This rail is one long edge of the middle frame of a loading ramp, with the tyre running beside its top edge. Taking mid-length and the top edge as datum, eight 25 mm square aluminium rungs meet its inner side at 145 mm pitch, with their undersides 47 mm down; a 25 mm thick aluminium hinge lug at each end seats on the back, 50 mm down, and on an end face leaning 30° from square between 15 and 50 mm down; and a 3 mm stop plate covers the top 15 mm of each end, its outer face at 553 mm. Four rubber feet sit on the outer side at ±172 and ±385 mm, 30 mm down, each held by a 4.8 mm tapping screw that reaches 9 mm in. It carries 595 Nm at mid-length, lies outdoors on either edge, and is needed 4,000 times a year.

I extrude the rail in 6061-T6 as a hollow D, 30 mm wide and 50 mm deep, with the round side up so that no sharp edge meets the tyre. The walls are 6 mm at the nose, 4.5 mm at the back and 3 mm at the sides, which puts the metal where bending needs it. The section modulus is about 6,300 mm³, so 595 Nm gives 94 MPa, under the 115 MPa I allow beside a weld.

The hollow is 24 mm wide, so the 25 mm lug lands on both side walls. A 3 x 5 mm lip at the back gives the rungs a ledge 47 mm down. Inside the outer wall a 2 mm rib makes 5 mm of thread for the foot screws, in 3.8 mm pilot holes. Pairs of 5 mm drains in the back, at ±435 mm, lie 8 mm either side of the middle, so water leaves whichever edge is down. The ends are sawn square at 550 mm and then mitred at 30°.

The part in FreeCAD (millimetres):

```python
"""Upper centre rail: x runs from mid-length, y down from the top edge, and z from mid-width to the outer side."""

from math import radians, tan
import FreeCAD as App
import Part
from FreeCAD import Vector

RAIL_T, RAIL_D, RAIL_R = 30, 50, 0.8
SIDE_WALL, NOSE_WALL, BACK_WALL = 3, 6, 4.5  # thickest where the ramp's bending loads it
SCREW_RIB_W, SCREW_RIB_H = 10, 2  # inside the outer wall, for the thread of the bumper screws
LIP_T, LIP_H = 3, 5
NOSE_R = RAIL_T / 2
DRAIN_D, DRAIN_Z, DRILL_DEPTH = 5, 8, 8  # drains come in pairs, one beside each side wall, so that a rail runs dry on either edge
PIVOT_X = 576
STOP = 23
CAP_T = 3
CENTRE_SLANT = 30
CENTRE_END = PIVOT_X - STOP - CAP_T
CENTRE_BUMPER_X = [-385, -172, 172, 385]
CENTRE_DRAIN_X = [-435, 435]
CENTRE_RUN = (RAIL_D - NOSE_R) * tan(radians(CENTRE_SLANT))
BUMPER_Y = 30
PILOT_D = 3.8


def extrude_section(points, nose_y):
    """Extrude a (y, z) section along the rail, its ends joined by an arc through the nose."""
    pts = [Vector(-CENTRE_END, y, z) for y, z in points]
    nose = Part.Arc(pts[-1], Vector(-CENTRE_END, nose_y, 0), pts[0]).toShape()
    wire = Part.Wire(Part.makePolygon(pts).Edges + [nose])
    return Part.Face(wire).extrude(Vector(2 * CENTRE_END, 0, 0))


# The rail section: the outline with its lip pointing inward (-z), to the rungs, and the hollow with the screw rib
r, back = NOSE_R - SIDE_WALL, RAIL_D - BACK_WALL
outline = extrude_section([
    (NOSE_R, NOSE_R),
    (RAIL_D, NOSE_R),
    (RAIL_D, -NOSE_R - LIP_H),
    (RAIL_D - LIP_T, -NOSE_R - LIP_H),
    (RAIL_D - LIP_T, -NOSE_R),
    (NOSE_R, -NOSE_R),
], 0)
hollow = extrude_section([
    (NOSE_WALL + r, r),
    (BUMPER_Y - SCREW_RIB_W / 2, r),
    (BUMPER_Y - SCREW_RIB_W / 2, r - SCREW_RIB_H),
    (BUMPER_Y + SCREW_RIB_W / 2, r - SCREW_RIB_H),
    (BUMPER_Y + SCREW_RIB_W / 2, r),
    (back, r),
    (back, -r),
    (NOSE_WALL + r, -r),
], NOSE_WALL)
rail = outline.cut(hollow)
long_edges = [e for e in rail.Edges if e.Length > CENTRE_END]
rail = rail.makeFillet(RAIL_R, [
    e for e in long_edges
    if e.CenterOfMass.y > NOSE_R + NOSE_WALL and abs(e.CenterOfMass.z + NOSE_R) > 1
])

# Cut to the plan outline
half = [(CENTRE_END, 0), (CENTRE_END, NOSE_R), (CENTRE_END - CENTRE_RUN, RAIL_D)]
corners = half + [(-x, y) for x, y in reversed(half)]
plan = Part.Face(
    Part.makePolygon([Vector(x, y, -RAIL_T) for x, y in corners + corners[:1]])
).extrude(Vector(0, 0, 2 * RAIL_T))

drains = [
    Part.makeCylinder(DRAIN_D / 2, DRILL_DEPTH, Vector(x, RAIL_D, z), Vector(0, -1, 0))
    for x in CENTRE_DRAIN_X for z in (-DRAIN_Z, DRAIN_Z)
]

pilots = [
    Part.makeCylinder(PILOT_D / 2, DRILL_DEPTH, Vector(x, BUMPER_Y, NOSE_R), Vector(0, 0, -1))
    for x in CENTRE_BUMPER_X
]

result = rail.common(plan).cut(drains + pilots)
Part.show(result)
```
